A wheel fork is screwed to each flank of a small field robot's welded steel frame, and this part gives its two upper M6 screws their hold. It joins the rear face of a 3 mm bulkhead and closes the gap between two 3 mm rail flanges, whose edges lie 127 mm apart, one above the other. Measured from the bulkhead's face and the lower flange's edge, the screws sit 10 mm back, at heights of 88 and 116 mm; they reach 8 mm inward from the flanges' outer face, where a cover lies flat. In a rut the fork presses square to that face with about 700 N, midway between the screws. The 45 mm behind the bulkhead are free. Robots are built at 20 a year with two of these each, so 40 are needed.

The part is a short beam between two rail edges, and it must also hold threads. I laser-cut it from 8 mm S235, which welds to the frame, and tap it M6.

The thickness follows from bending, with no help counted from the bulkhead. With 700 N acting 25 mm below the upper end of a 127 mm span, the moment is 700 × 25 × 102 / 127 = 14 N m. At a screw hole 24 mm of the 30 mm width remains, so the stress is 14,000 / (24 × 8² / 6) = 55 MPa. On the same count, plate of 3 mm, like the flanges, would reach 390 MPa, above the yield.

Eight millimetres also uses the screws' whole reach as thread, so no nut is needed behind. The plate is 127 mm high and fills the gap edge to edge. Its front edge lies on the bulkhead, so three sides can be welded. The outer face stays flush with the flanges, and the cover lies flat under the fork.

CAD program (build123d, mm):

```python
"""Fork post, drawn flat. x runs back from the screws' line, so the bulkhead's face is at x = -10; y is the height above the ground, so the lower flange's edge is at y = 284."""

from functools import cache
from build123d import *

FRAME_Z0, FRAME_Z1, SHOULDER_Z = 249, 449, 446
RAIL = 35
GAUGE = 26
POST_T = 8
ROWS = (FRAME_Z0 + GAUGE, FRAME_Z1 - GAUGE)
FORK_BOLTS = (ROWS[0], 372, 400)
CUT = Mode.SUBTRACT


def grid(xs, ys):
    return [(x, y) for x in xs for y in ys]


def rounds(points, d):
    """Round holes in the sketch that is being built."""
    with Locations(*points):
        Circle(d / 2, mode=CUT)


def window(xs, ys, r, mode=CUT):
    with Locations((sum(xs) / 2, sum(ys) / 2)):
        RectangleRounded(abs(xs[1] - xs[0]), abs(ys[1] - ys[0]), r, mode=mode)


@cache
def make_fork_post():
    with BuildPart() as post:
        with BuildSketch():
            window((-10, 20), (FRAME_Z0 + RAIL, SHOULDER_Z - RAIL), 1, Mode.ADD)
            rounds(grid([0], FORK_BOLTS[1:]), 6)
        extrude(amount=POST_T)
    return post.part


result = make_fork_post()
```
